This part centres a lift-off vial tray on its turning hub. Heights are from the underside of the tray's lower disc, which rests on the hub.

- The lower disc is 2 mm thick, with a 12 mm hole on the axis.
- The upper disc's underside is at 29 mm. It is 2 mm thick, with a 14 mm hole on the axis. Screws and spacers elsewhere pull the two discs together.
- The hub's nose is 7.96 mm across and stands 3.5 mm high. Its top 1.7 mm is a 45 degree cone.
- The nose must find its place from 2.5 mm aside, and must never carry the tray's weight.
- People push the tray sideways and drop it on roughly. It is washed, and reagent gets spilt on it.
- 100 a year.

The two discs already clamp whatever lies between them, so the bush needs no screws. A 16 mm body, 27 mm long, fills the gap. Its 11.96 mm foot sits in the lower disc and ends flush with the underside, and a 12 mm head comes up through the upper disc, 1 mm proud with a 2 mm bevel.

The socket is 8 mm across, which leaves 0.04 on the nose. It is 5 mm deep, so the nose's tip stays 1.5 mm clear and the hub takes the weight. The mouth opens to 9.6 mm. With the nose's tip at 4.56 mm, that catches it from (9.6 - 4.56)/2 = 2.5 mm aside. The socket is blind, so a spill on top can't run through it to the spindle.

Stainless 303 turns well and stands washing. Foot and socket are cut in one chucking, because their common axis is what centres the tray.

The model, in CadQuery:

```python
"""Centre bush."""

import cadquery as cq

DISC_T, LOWER_Z, UPPER_Z = 2, 89, 118
SPACER_H = UPPER_Z - LOWER_Z - DISC_T
TRAY_TOP = UPPER_Z + DISC_T
SOCKET_CONE = 0.8
BUSH_FOOT, BUSH_BODY, BUSH_SOCKET = 12, 16, 5  # diameters of the foot's hole and of the body; depth of the socket
CENTRE_HEAD = (12, 1, 2)
NOSE_D = 8
SLIP = 0.04  # off a turned spigot, for a reamed hole


def turned(corners):
    """Half a section for a revolve about z, from (diameter, z)."""
    return cq.Workplane("XZ").polyline([(d / 2, z) for d, z in corners]).close()


def tray_bush(socket, head, proud, bevel):
    """Clamped between the discs; its socket takes a peg of the hub."""
    foot, shoulder, top = BUSH_FOOT - SLIP, DISC_T + SPACER_H, TRAY_TOP - LOWER_Z + proud
    section = turned([
        (socket + 2 * SOCKET_CONE, 0), (foot - 0.6, 0), (foot, 0.3), (foot, DISC_T),
        (BUSH_BODY, DISC_T), (BUSH_BODY, shoulder),
        (head, shoulder), (head, top - bevel), (head - 2 * bevel, top),
        (0, top), (0, BUSH_SOCKET), (socket, BUSH_SOCKET), (socket, SOCKET_CONE),
    ])
    return section.revolve(360, (0, 0, 0), (0, 1, 0))


result = tray_bush(NOSE_D, *CENTRE_HEAD)
```
